The middle part of a micro servo's three-part housing carries the drive; lengths run from the output axis, heights from the upper joint face. From above it takes a 2.53 mm bush, 1.3 mm long, at 0, a 1 mm pin at 4.35 mm and a 0.8 mm pin at 8.3 mm; from below, a 6 × 10 mm motor with a 2.5 mm nose at 12.05 mm, and at 0 a sensor 6 mm across and 2.2 mm thick, flatted 2.5 mm from its centre, with loose wires under it. Both covers measure 19.6 × 8 mm, start 4 mm behind the axis, have round-ended rooms 7 mm wide (7.1 mm at the upper output end), lie 8.1 mm apart and are clamped by M1 screws on a 17.8 × 6.2 mm pattern; the pins enter the upper cover over the last 0.8 mm of closing. Gears of module 0.15 and 0.2 put up to 30 N on a pin, the shop's smallest reamer is 2 mm, and 10,000 are needed a year.

Fine gears need axes that stay put, in a part with thin walls, so this is milled from 6061-T6. All seats of the train are cut in one clamping.

- The deck is 2.6 mm thick in a rib under the pins, which are pressed 1.9 mm deep with 0.01 mm of grip. Hollows on both sides leave 0.6 mm and save weight.
- The pin seats are too small to ream, so they are drilled 0.1 mm under the pin's size and milled out to size with a 0.5 mm end mill run in a circle, which also corrects the drill's wander.
- The motor's nose sits in a 2.52 mm hole that sets the first gear centre. The can has a 6.1 mm bore, which leaves a gap for adhesive.
- A pocket with a matching flat keys the sensor, above an open bay for its wires.
- Two spigots 1.4 mm high enter the upper cover before the pins do, so the pins find their seats blind. A 0.5 mm tongue locates the lower cover.
- The bay's round end leaves metal in the corners for 1.15 mm screw holes.

The model, in CadQuery:

```python
"""Middle case. X runs from the output axis toward the motor, Z upward; the upper joint face lies at Z = 13.2 (DECK), not at 0."""

import cadquery as cq

LENGTH, WIDTH, HEIGHT = 19.6, 8, 18
CORNER = 0.5
AXIS_FROM_END = 4
LOW_SEAM, DECK = 5.1, 13.2
SEAM_BREAK = 0.1
WALL = 0.5
NEAR_END, FAR_END = -AXIS_FROM_END, LENGTH - AXIS_FROM_END
MIDDLE = (NEAR_END + FAR_END) / 2
ROOM_R = WIDTH / 2 - WALL
SPIGOT_HIGH, TONGUE_HIGH, SPIGOT_PLAY = 1.4, 0.5, 0.03  # the spigots enter the top cover before the pins do
LEAD_IN = 0.1
LONG_LEAD_IN = 0.3
SCREW_INSET = 0.9
SCREW_CLEAR = 1.15
MAIN_X, FIRST_X, MOTOR_X = 4.35, 8.3, 12.05
MAIN_PIN_D, MAIN_PIN_LONG = 1, 9
FIRST_PIN_D, FIRST_PIN_LONG = 0.8, 7
PIN_FOOT = DECK - 1.9
PINS = [(MAIN_X, MAIN_PIN_D, MAIN_PIN_LONG), (FIRST_X, FIRST_PIN_D, FIRST_PIN_LONG)]
PRESS_GRIP = 0.01
PILOT_PLAY = 0.02
DECK_DRILL_UNDER = 0.1
CHIP_ROOM = 0.25
GEAR_BORE = 7.1
END_FLOAT = 0.1
BUSH_SEAT = 2.5
BUSH_LONG = 1.3
MOTOR_D = 6
NOSE_D = 2.5
MOTOR_FRONT = DECK - 0.6
MOTOR_SEAT, NOSE_SEAT = MOTOR_D + 0.1, NOSE_D + PILOT_PLAY  # the nose sets the first mesh; the can is bonded in the gap
POT_D = 6
POT_FLAT = 2.5
POT_CORNER = 1.1
POT_PLAY = 0.05
POT_FACE = DECK - BUSH_LONG - END_FLOAT
DECK_UNDER = DECK - 2.6
HOLLOW_FROM, HOLLOW_TO, HOLLOW_Y, HOLLOW_WIDE = 2.9, 8, 2.3, 2.2  # the deck is thick only in a rib under the pins
BAY_END, BAY_CORNER = MOTOR_X - MOTOR_SEAT / 2 - WALL, 1.6
NEAR_SPIGOT_TO, FAR_SPIGOT_FROM, TONGUE_TO, SPIGOT_CORNER = -1.9, 13.5, 12.6, 0.4
SCREWS = [(x, side * (WIDTH / 2 - SCREW_INSET)) for x in (NEAR_END + SCREW_INSET, FAR_END - SCREW_INSET) for side in (-1, 1)]


def level(z):
    return cq.Workplane("XY", origin=(0, 0, z))


def room(z, high, grow=0, start=NEAR_END, end=FAR_END, corner=0):
    """The round-ended room inside the case, or its part between two x, with the cut corners rounded."""
    span = level(z).center(start, 0).box(end - start, WIDTH, 2 * HEIGHT, centered=(False, True, True))
    body = (
        level(z)
        .center(MIDDLE, 0)
        .slot2D(LENGTH - 2 * WALL + 2 * grow, 2 * (ROOM_R + grow))
        .extrude(high)
        .intersect(span)
    )
    if corner:
        body = (
            body.edges("|Z")
            .filter(lambda e: min(abs(e.Center().x - start), abs(e.Center().x - end)) < 1e-6)
            .fillet(corner)
        )
    return body


def pot_pocket(grow=0):
    beyond_flat = (
        level(DECK_UNDER)
        .center(POT_FLAT + grow, 0)
        .box(POT_D, 2 * POT_D, 2 * HEIGHT, centered=(False, True, True))
    )
    return (
        level(DECK_UNDER)
        .circle(POT_D / 2 + grow)
        .extrude(POT_FACE - DECK_UNDER)
        .cut(beyond_flat)
        .edges("|Z")
        .edges(">X")
        .fillet(POT_CORNER + grow)
    )


SPIGOTS = [dict(grow=GEAR_BORE / 2 - ROOM_R, end=NEAR_SPIGOT_TO), dict(start=FAR_SPIGOT_FROM)]
TONGUE = dict(start=BAY_END, end=TONGUE_TO)


def spigot(z, high, grow=0, **span):
    return room(z, high, grow - SPIGOT_PLAY, corner=SPIGOT_CORNER, **span)


case = (
    level(LOW_SEAM)
    .center(MIDDLE, 0)
    .rect(LENGTH, WIDTH)
    .extrude(DECK - LOW_SEAM)
    .edges("|Z")
    .fillet(CORNER)
    .faces("|Z")
    .edges()
    .chamfer(SEAM_BREAK)
)

# Two spigots locate the top cover, and a tongue the bottom cover
for span in SPIGOTS:
    case = case.union(spigot(DECK, SPIGOT_HIGH, **span))
case = case.faces(">Z").edges().chamfer(LONG_LEAD_IN)
case = case.union(spigot(LOW_SEAM, -TONGUE_HIGH, **TONGUE))
case = case.faces("<Z").edges().chamfer(LEAD_IN)

# Electronics bay, and the potentiometer's keyed pocket under the deck
case = case.cut(room(LOW_SEAM, DECK_UNDER - LOW_SEAM, end=BAY_END, corner=BAY_CORNER))
case = case.cut(pot_pocket(POT_PLAY))
hollows = (
    level(DECK_UNDER)
    .pushPoints([((HOLLOW_FROM + HOLLOW_TO) / 2, side * HOLLOW_Y) for side in (-1, 1)])
    .slot2D(HOLLOW_TO - HOLLOW_FROM, HOLLOW_WIDE)
    .extrude(MOTOR_FRONT - DECK_UNDER)
)
case = case.cut(hollows)

# Bush seat, motor seat, pin seats and screw holes
case = (
    case.copyWorkplane(level(DECK))
    .pushPoints([(0, 0)])
    .cskHole(BUSH_SEAT, BUSH_SEAT + 2 * LEAD_IN, 90, DECK - POT_FACE)
)
case = case.cut(level(0).center(MOTOR_X, 0).circle(MOTOR_SEAT / 2).extrude(MOTOR_FRONT))
case = case.cut(level(0).center(MOTOR_X, 0).circle(NOSE_SEAT / 2).extrude(HEIGHT))
for x, d, _ in PINS:
    case = (
        case.copyWorkplane(level(DECK))
        .pushPoints([(x, 0)])
        .cskHole(d - PRESS_GRIP, d + 2 * LEAD_IN, 90, DECK - PIN_FOOT)
    )
    case = (
        case.copyWorkplane(level(DECK))
        .pushPoints([(x, 0)])
        .hole(d - DECK_DRILL_UNDER, DECK - PIN_FOOT + CHIP_ROOM)
    )
case = case.copyWorkplane(level(DECK)).pushPoints(SCREWS).hole(SCREW_CLEAR)

result = case
```
